Background: in a heater's gas regulator, a diaphragm moves a small valve pin that opens and shuts the supply from a butane cartridge. Design the pin; 60,000 a year are needed.

Heights from the seat's sealing face, up toward the diaphragm, in mm:
- The seat's bore is 2.7 across, and its face looks down.
- An O-ring, 1.8 x 1, seals against that face. Fully open, its top is at −0.5.
- The diaphragm's button is then at +15 and pushes the pin down. The pin follows it up by 0.5 to close.
- A spring, 3.2 inside and 3.8 outside, pushes the pin up with 0.8 N. It stands at −15.9 and is 12.9 long when open.
- The room below the seat is 5.25 across, and gas must pass the pin there.
- Cartridge pressure reaches 6 bar and presses the ring onto the face. The ring must still leave the face with the pin.

The pin is slim, with one head, and is needed in large numbers. So it is cold headed from brass C260, which is ductile enough, and then has a groove rolled in.

The stem is 2.5 across, 0.2 under the seat's bore, and reaches 16.5 from the head to the button. The head, 4.4 across, backs the O-ring and leaves over 0.4 mm all round for gas. Below it a 2.5 tail, 3.5 long, centres the spring.

The groove holds the ring. On a plain stem only friction would pull the ring off the seat, while 6 bar presses it on with about 0.6 x (7.1 − 3.1) = 2.4 N. The groove, 2.0 across and 1 wide, leaves a 0.25 shoulder above the ring that pushes it down with the pin. That is a tenth of the stem's diameter, about as deep as a groove can be rolled here. Its hold at 6 bar must be tried on samples.

CAD program (CadQuery, mm):

```python
"""Poppet. Its O-ring lies in a rolled groove above the head; the groove's shoulder pushes it down off the seat against the cartridge's pressure.

z points up to the diaphragm; z = 0 is the head's upper face, 1.5 below the seat's sealing face when fully open."""

import cadquery as cq

BARREL_R = 8
REG_Y = -18
REG_LIFT = 0.5
SEAT_L = 7.5
POPPET_D, POPPET_GROOVE, POPPET_CORD = 2.5, 2, 1  # the stem, the groove for its O-ring, and the ring's cord

BACK = -BARREL_R  # floor of the diaphragm's room, on the valve body's own axis, which points down from the diaphragm
BUTTON = -2.5
POPPET_TOP = REG_Y - BUTTON  # the stem's tip when fully open, on the same axis
POPPET_STEM, POPPET_R = BACK + SEAT_L + REG_LIFT + POPPET_CORD - POPPET_TOP, POPPET_D / 2
POPPET = [(0, -5), (POPPET_R - 0.2, -5), (POPPET_R, -4.7), (POPPET_R, -1.5), (2, -1.5), (2.2, -1.3), (2.2, -0.2), (2, 0),
          (POPPET_GROOVE / 2, 0), (POPPET_GROOVE / 2, POPPET_CORD), (POPPET_R, POPPET_CORD),
          (POPPET_R, POPPET_STEM - 0.2), (POPPET_R - 0.2, POPPET_STEM), (0, POPPET_STEM)]

result = cq.Workplane("XZ").polyline(POPPET).close().revolve(360, (0, 0, 0), (0, 1, 0))
```
